Each balancing machine is calibrated with its own test rotor. Some customers' rotors carry a fan or coupling outside the bearings, so the test rotor should have an overhung mass too. Design that mass: 3 to 5 kg, one per machine, 120 a year.

It sits on the end of a steel shaft. Datum is the shaft's shoulder, where the diameter drops from 60 mm to a seat of 50.07 mm with a 1 mm fillet. The seat runs 44 mm outward to the shaft's end. A carriage stands 13 mm inboard of the shoulder and an axial stop stands at the shaft's end. Keep within 200 mm diameter.

The rotor turns at up to 1500 rpm. The mass must never shift on its seat, as every later measurement relies on it, and must itself run true. It is handled often and stored in a workshop.

Anything that can loosen, such as a key or set screw, would spoil the calibration, so the disc is shrunk on. A 50 mm bore on the 50.07 seat gives 0.07 interference. Warming the disc by about 210 K opens the bore enough to slip it on. The stress round the bore is then about 160 MPa in the rim and 215 MPa in the thin outer boss, which C45 takes.

The disc is 150 mm across and weighs about 3.8 kg. Its rim is 22 thick. A hub 14 deep on the inboard side and a 5 mm boss outside lengthen the bore to 41 mm, within the 44 mm seat. The hub also holds the rim further from the carriage.

The bore's mouth is relieved by 1 mm in radius over 2 mm, so that the shaft's fillet does not hold the disc off its shoulder.

It is turned from bar. Hub, rim and bore are cut in one chucking, so they share an axis. Paint keeps off rust, and the disc is balanced before fitting.

The part in OpenSCAD (millimetres):

```openscad
// Rotor disc.

$fn = 240;

SHOULDER_R = 1;
DISC_D = 150;
DISC_T = 22;
DISC_HUB = 14;
DISC_BOSS = 5;
DISC_BORE = 50;
ARC_STEPS = 16;

// The arc of the given radius that rounds corner p between its neighbours a and b.
function rounded(a, p, b, radius) =
    let (
        u = (a - p) / norm(a - p),
        v = (b - p) / norm(b - p),
        half = acos(u * v) / 2,
        centre = p + (u + v) / norm(u + v) * radius / sin(half),
        start = p + u * radius / tan(half) - centre,
        from = atan2(start.y, start.x),
        sweep = sign(cross(v, u)) * (180 - 2 * half)
    )
    [for (i = [0 : ARC_STEPS])
        let (angle = from + sweep * i / ARC_STEPS)
        centre + radius * [cos(angle), sin(angle)]];

// A polygon through the points; a third number is that corner's radius.
module outline(points) {
    n = len(points);
    xy = [for (p = points) [p[0], p[1]]];
    polygon([for (i = [0 : n - 1])
        each len(points[i]) > 2
            ? rounded(xy[(i + n - 1) % n], xy[i], xy[(i + 1) % n], points[i][2])
            : [xy[i]]]);
}

// Revolves (radius, z) points about z.
module turned(points) {
    rotate_extrude() outline(points);
}

r = DISC_D / 2;
bore = DISC_BORE / 2;
face = DISC_HUB + DISC_T;

turned([
    [bore, 2],
    [bore + SHOULDER_R, 0],
    [r - 18, 0, 3],
    [r - 14, DISC_HUB],
    [r, DISC_HUB, 2],
    [r, face, 2],
    [bore + 12, face],
    [bore + 12, face + DISC_BOSS, 1],
    [bore, face + DISC_BOSS]
]);
```
